A robot's fingertip is pulled open by a stainless wire rope, 1.0 mm thick. Design the fitting on the rope's end that lets us tighten it from outside.

Distances run outward from the tip joint's axis. The rope leaves a pulley on a straight line, 7.2 mm off that axis; the pulley's flange has a radius of 8. From 10.2 to 17.6 the fingertip has a straight guide round the rope's line, 3.1 × 3.7 mm with corners rounded by 1.05. It ends at a wall, 17.6 to 19, with a 2.2 mm hole in line. An M2 × 5 cap screw comes through that hole from outside.

The fitting must move 1.2 mm outward, up to the wall, and must not turn with the screw. Allow 150 N in the rope, which itself breaks at 650 N. The rope's maker fixes the fitting to the rope. Indoors, 180 a year.

Swaging holds a rope this thin without knots or adhesive, so the fitting is turned from annealed 304, which flows under the swage without cracking.

A barrel 2.2 mm across and 3.8 long, with a 1.05 mm hole, takes the rope. Before swaging its section is 2.9 mm², but only 1.8 mm² at the step to the body, where the thread's 1.6 mm tap drill ends. There 150 N is about 84 MPa, and annealed 304 yields at about 200. The barrel begins 7.6 mm from the joint, where its nearest corner is still 1.9 mm outside the pulley's flange.

Behind it the body is 3.6 mm across and 5 long, with two milled flats 3 mm apart. They slide in the guide and stop the fitting from turning.

Its end starts at 16.4, which leaves the 1.2 mm of travel. The M2 thread is 4.2 mm deep: the screw grips 2.4 mm of it at first and 3.6 mm when the rope is fully drawn up. The rope's hole runs right through to it.

CAD program (build123d, mm):

```python
"""Tensioner. Swaged onto the rope's end. A screw from outside the fingertip draws it along its guide, and so tightens the rope. Z runs outward along the rope's line, from level with the tip joint's axis."""

import math
from typing import NamedTuple
from build123d import *

ROPE_D = 1
TERMINAL_D = 3.6
TERMINAL_FLATS = 3
TERMINAL_FROM = 7.6
TERMINAL_END = 16.4
BARREL_D = 2.2
BARREL_LENGTH = 3.8
PITCH = {1.6: 0.35, 2: 0.4, 2.5: 0.45, 3: 0.5}
LEAD_IN = 0.3
Z = Vector(0, 0, 1)


def level(z):
    return Plane.XY.offset(z)


def prism(face, view, start, end, mode=Mode.ADD):
    """Extrudes a sketch from one level to another."""
    extrude(view(start) * face, amount=abs(end - start), dir=view(end).origin - view(start).origin, mode=mode)


def outline(*corners):
    with BuildSketch(mode=Mode.PRIVATE) as sketch:
        Polygon(*corners, align=None)
    return sketch.sketch


def oblong(x0, x1, y0, y1, corner=0):
    with BuildSketch(mode=Mode.PRIVATE) as sketch:
        with Locations(((x0 + x1) / 2, (y0 + y1) / 2)):
            Rectangle(abs(x1 - x0), abs(y1 - y0))
        if corner:
            fillet(sketch.vertices(), corner)
    return sketch.sketch


def stepped(start, *steps, lead=LEAD_IN):
    """The (radius, z) line of a shaft, from steps (diameter, end), with a chamfer at both ends; lead is negative for a bore."""
    line = []
    for d, end in steps:
        line += [(d / 2, start), (d / 2, end)]
        start = end
    (r0, z0), (r1, z1) = line[0], line[-1]
    return [(r0 - lead, z0), (r0, z0 + abs(lead)), *line[1:-1], (r1, z1 - abs(lead)), (r1 - lead, z1)] if lead else line


def turned(outside, inside=None, mode=Mode.ADD):
    """Revolves what lies between two (radius, z) lines, both with z rising."""
    inside = inside or [(0, outside[0][1]), (0, outside[-1][1])]
    revolve(Plane.XZ * outline(*dict.fromkeys(outside + inside[::-1])), Axis.Z, mode=mode)


class Bore(NamedTuple):
    """A hole from its mouth along a way. kind: drill, ream, tap, flat (flat floor) or seat (flat floor, fine bored). sink: diameter of its 90 degree mouth."""

    at: Vector
    way: Vector
    d: float
    depth: float
    kind: str = "drill"
    sink: float = 0
    through: bool = False

    @property
    def drill_d(self):
        return {"tap": self.d - PITCH.get(self.d, 0), "ream": round(self.d - 0.2, 1)}.get(self.kind, self.d)

    @property
    def drill_depth(self):
        return self.depth + (0 if self.through else {"tap": 2 * PITCH.get(self.d, 0), "ream": 0.6}.get(self.kind, 0))

    def place(self, deeper=0):
        """Where a screw or pin sits in it, its own z pointing out of the hole."""
        return Location(Plane(self.at + self.way * deeper, z_dir=-self.way))


def bores(points, way, d, depth, kind="drill", sink=0, through=False):
    sink = sink or (d + 2 * LEAD_IN) * (kind in ("ream", "seat"))
    return [Bore(Vector(p), Vector(way), d, depth, kind, sink, through) for p in points]


def drill(holes):
    for hole in holes:
        r, core, mouth = hole.d / 2, hole.drill_d / 2, max(hole.sink - hole.d, 0) / 2
        wall = [(0, 0.05), (r + mouth + 0.05 * bool(mouth), 0.05), (r, -mouth), (r, -hole.depth)]
        if hole.through or hole.kind in ("flat", "seat"):
            floor = [(0, -hole.depth)]
        else:
            floor = [(core, -hole.depth), (core, -hole.drill_depth), (0, -hole.drill_depth - core * math.tan(math.radians(20)))]
        place = hole.place()
        revolve(place * (Plane.XZ * outline(*dict.fromkeys(wall + floor))), Axis(hole.at, hole.way), mode=Mode.SUBTRACT)


TERMINAL_OUTSIDE = stepped(TERMINAL_FROM, (BARREL_D, TERMINAL_FROM + BARREL_LENGTH), (TERMINAL_D, TERMINAL_END), lead=0.2)
TERMINAL_HOLES = [
    *bores([(0, 0, TERMINAL_FROM)], Z, ROPE_D + 0.05, TERMINAL_END - TERMINAL_FROM, through=True),
    *bores([(0, 0, TERMINAL_END)], -Z, 2, 4.2, "tap"),
]

with BuildPart() as terminal:
    turned(TERMINAL_OUTSIDE)
    prism(oblong(-TERMINAL_FLATS / 2, TERMINAL_FLATS / 2, -TERMINAL_D, TERMINAL_D), level, TERMINAL_FROM, TERMINAL_END, Mode.INTERSECT)
    drill(TERMINAL_HOLES)

result = terminal.part
```
